- Ties a busbar casing's lower end to the joint sleeve and keeps the two in line. One sits at the front and one at the back; a single part must serve both.
- Distances run outward from the casing's end. The casing is 144.8 × 52.8 mm inside. Its rear corners hold gutters from 62.5 mm off centre and 21.4 mm from mid-depth, where a seaming roll, 50 × 4 mm, its rim 22.7 mm from mid-depth, travels until its axis is 5 mm past the end.
- M6 bolts, 52 mm off centre at 13 mm, clamp each piece to a bare seat in the sleeve with about 6 kN each.
- The sleeve also offers pads in front, 43 to 65 mm off centre, and skids behind, 65 mm off centre from 24 mm on.
- Tongues of the length below reach to 57 mm.
- An earth spring is riveted to each side at 13 mm, 12 mm from mid-depth; an earth strip to the back wall, 27 mm left, at 7 and 16 mm. All rivets are 3 mm.
- Insulator lugs, 8 × 2 mm, sit 54 mm off centre, 11 mm inside the casing.
- 24,000 a year.

Bolting both the front and the back of the casing to the sleeve lets a bending moment pass as a couple across the depth. Each wall's two bolts hold 2 × 6 kN × 0.15 = 1.8 kN by friction, and over 53 mm that is about 95 N m.

The part is a shallow channel in 1.5 mm galvanised steel. It reaches 18 mm into the casing for spot welds. Its wall is 22 mm high outside, enough for the 6.6 mm bolt holes at 13 mm. From there only the sides go on as tongues, each with 14 mm of the wall, to 52 mm. They lie on the sleeve's pads in front, just clear its skids behind and set it straight, and they end 5 mm short of the tongues below.

Only the back piece meets gutters and the earth strip, but both pieces get the notches and holes, so one progressive die makes all 24,000. The notches run 20 mm past the casing's end; the seaming roll reaches about 18 mm. Each side stops 0.2 mm short of mid-depth, so the two pieces can't collide.

The model, in FreeCAD:

```python
"""Foot spigot, placed as the back piece. The origin is the middle of the casing's end.
z runs outward until the last step, which mirrors the part: in the result, outward is -z."""

import FreeCAD as App
import Part
from FreeCAD import Vector

WIDTH, DEPTH = 146, 54
END_BACK = 68  # from a joint's middle to the casing's end
POLE_PITCH = 27
SIDES = (-1, 1)
WALL = 2
PLAY, CLEAR = 0.2, 1  # round what is guided, and round what only passes
SMALL_R = 1
CASING_T = 0.6
FACE_Y = DEPTH / 2
INSIDE_X, INSIDE_Y = WIDTH / 2 - CASING_T, FACE_Y - CASING_T
GUTTER_X = 66
SPIGOT_T, SPIGOT_R, SPIGOT_IN = 1.5, 1.5, 18
SPIGOT_OUT = 22
RELIEF_X, RELIEF_Y = 61.5, 20.2  # notches that pass the gutters and stop on their ends
RUN_OUT = 20  # the notches go on so far past the casing's end, so that the seaming roll runs right off each hem
FOOT_TONGUE_H, FOOT_POST_X = 52, 58  # the foot's tongues lie on pads in front, just clear the skids behind, and end 5 above those of the length below
LAP = 10
CORNER_R = 1.5
NOTCH_R = 3
BOLT_X, BOLT_BACK = 52, 55  # from the joint's middle
BOLT_HOLE = 6.6
BOLT_OUT = END_BACK - BOLT_BACK
LUG_X, LUG_W = 54, 8  # the end insulator's lugs
COLLAR_LIP = 2
PE_X = -POLE_PITCH
RIVET_HOLE = 3.1
RIVET_OUT = (7, 16)
END_H = 14
LEAF_RIVET_Y = 12
LEAF_RIVET_OUT = 13

ALONG_X, ALONG_Y, ALONG_Z = Vector(1, 0, 0), Vector(0, 1, 0), Vector(0, 0, 1)


def rounded(low, high, radius, along):
    """A block between two opposite corners, with its four edges along one axis rounded."""
    size = Vector(*high) - Vector(*low)
    block = Part.makeBox(size.x, size.y, size.z, Vector(*low))
    edges = [e for e in block.Edges
             if (e.Vertexes[1].Point - e.Vertexes[0].Point).cross(along).Length < 1e-6]
    return block.makeFillet(radius, edges)


def spigot_holes():
    """Slots for the end insulator's lugs, and holes for the earth rivets and joint bolts."""
    slot_w, slot_h = LUG_W + 2 * PLAY, WALL + 2 * PLAY
    slot_z = COLLAR_LIP - END_H + WALL / 2
    holes = [Part.makeBox(slot_w, DEPTH, slot_h, Vector(s * LUG_X - slot_w / 2, 0, slot_z - slot_h / 2))
             for s in SIDES]
    holes += [Part.makeCylinder(RIVET_HOLE / 2, DEPTH, Vector(PE_X, 0, z), ALONG_Y) for z in RIVET_OUT]
    holes += [Part.makeCylinder(BOLT_HOLE / 2, DEPTH, Vector(s * BOLT_X, 0, BOLT_OUT), ALONG_Y) for s in SIDES]
    return holes


def corner_notches(x, y, floor, mouth):
    """Take both bends out of a spigot between two heights, from x on its wall to y on its sides."""
    wall = rounded((x, y + SMALL_R, mouth), (WIDTH, y + SMALL_R + DEPTH, floor), SMALL_R, ALONG_Y)
    side = rounded((x + SMALL_R, y, mouth), (x + SMALL_R + DEPTH, DEPTH, floor), SMALL_R, ALONG_X)
    notches = [wall, side]
    return notches + [n.mirror(Vector(0, 0, 0), ALONG_X) for n in notches]


def gutter_reliefs():
    # A back spigot's corners are open for the gutters, and beyond them for the seaming roll
    return (corner_notches(RELIEF_X, RELIEF_Y, 0, -2 * SPIGOT_IN)
            + corner_notches(GUTTER_X, RELIEF_Y, RUN_OUT, -2 * SPIGOT_IN))


# Two like halves, each bolted to its wall of the sleeve; their tongues set the sleeve in line with the casing
outer = rounded((-INSIDE_X, -INSIDE_Y, -WIDTH / 2), (INSIDE_X, INSIDE_Y, WIDTH / 2),
                SPIGOT_R + SPIGOT_T, ALONG_Z)
core_x, core_y = INSIDE_X - SPIGOT_T, INSIDE_Y - SPIGOT_T
core = rounded((-core_x, -core_y, -WIDTH), (core_x, core_y, WIDTH), SPIGOT_R, ALONG_Z)
half = rounded((-WIDTH, PLAY, -SPIGOT_IN), (WIDTH, DEPTH, FOOT_TONGUE_H), CORNER_R, ALONG_X)
spigot = outer.cut(core).common(half)

cut = rounded((-FOOT_POST_X, 0, SPIGOT_OUT), (FOOT_POST_X, DEPTH, FOOT_TONGUE_H + LAP), NOTCH_R, ALONG_Y)
spigot = spigot.cut(cut).removeSplitter()
post_corners = [e for e in spigot.Edges
                if abs(e.CenterOfMass.z - FOOT_TONGUE_H) < 0.01
                and e.BoundBox.XLength < 0.01
                and abs(e.CenterOfMass.x) < FOOT_POST_X + CLEAR]
spigot = spigot.makeFillet(CORNER_R, post_corners)

for tool in spigot_holes() + gutter_reliefs():
    spigot = spigot.cut(tool)
# for the earth leaves' rivets
spigot = spigot.cut(Part.makeCylinder(RIVET_HOLE / 2, 2 * WIDTH,
                                      Vector(-WIDTH, LEAF_RIVET_Y, LEAF_RIVET_OUT), ALONG_X))
spigot = spigot.removeSplitter()

result = spigot.mirror(Vector(0, 0, 0), ALONG_Z)
Part.show(result)
```
